Design the shaft that joins a drone motor's rotor to its bearings and clamps the propeller on top. The datum is the motor's mounting face, with heights upward.

- Bearings with a 6 mm bore sit at 1 to 6 mm and 16.5 to 21.5 mm. The rotor must lift out of them for service.
- The rotor's aluminium cap has a 6 mm hole from 23.6 to 29 mm and must stay fixed and run true.
- The propeller hub, bore 6.02 mm, stands from 29 to 41 mm. A 1.6 mm washer and a 7 mm high M6 lock nut follow.
- An M3 bolt with a washer closes the lower end against an O-ring under the lower bearing.
- Serrations on the cap drive the hub directly. The shaft takes 25 N of thrust at 8,400 rpm.
- It flies outdoors. 800 a year.

Since the cap drives the hub, this shaft needs accuracy and a hard surface more than torque capacity. I turn it from stainless steel 420, harden it, then grind journal and cap seat in one holding so that the rotor runs true to the bearings.

The journal is 5.994 mm, a sliding fit that lets the rotor come out. Above it an 8 mm collar fills the 2.1 mm between upper bearing and cap. It locates both, and the cap is pressed against it. The seat is 6.03 mm, which gives 0.03 mm of interference in the 6 mm hole.

The M6 thread starts at 39.5 mm, which is 1.5 mm below the top of the hub, so the nut clamps before it runs out of thread. The shaft ends at 52 mm, 2.4 mm above the nut. The foot reaches down to 0.2 mm, which is 0.8 mm below the bearing. The bolt's washer stops against it and squeezes the O-ring to that height. The foot is tapped M3, 7 mm deep.

The part in build123d (millimetres):

```python
"""Motor shaft."""

from functools import cache
from build123d import *

COLUMN_TOP = 21.5
BEARING_BORE = 6
CAP_ROOF = 23.6
SEAT_Z = 29
SHAFT_Z = 0.2
SHAFT_TOP = 52
COLLAR_D = 8
FOOT_THREAD = 7
PRESS = 0.03
JOURNAL_D = BEARING_BORE - 0.006


def turned(profile):
    """A half section through (radius, height), ready to revolve about z."""
    return Plane.XZ * Face(Wire.make_polygon(profile))


@cache
def make_motor_shaft():
    """M3 in its foot, a collar on the upper bearing, a press seat for the cap, and M6 for the propeller nut."""
    r, journal, seat = BEARING_BORE / 2, JOURNAL_D / 2, (BEARING_BORE + PRESS) / 2
    with BuildPart() as shaft:
        revolve(turned([(0, SHAFT_Z), (journal - 0.3, SHAFT_Z), (journal, SHAFT_Z + 0.3), (journal, COLUMN_TOP), (COLLAR_D / 2, COLUMN_TOP),
                        (COLLAR_D / 2, CAP_ROOF), (seat, CAP_ROOF), (seat, SEAT_Z - 0.5), (r, SEAT_Z),
                        (r, SHAFT_TOP - 0.7), (r - 0.7, SHAFT_TOP), (0, SHAFT_TOP)]), Axis.Z)
        with Locations(-Plane.XY.offset(SHAFT_Z)):
            Hole(1.5, FOOT_THREAD)
            Hole(1.25, FOOT_THREAD + 2)
    return shaft.part


result = make_motor_shaft()
```
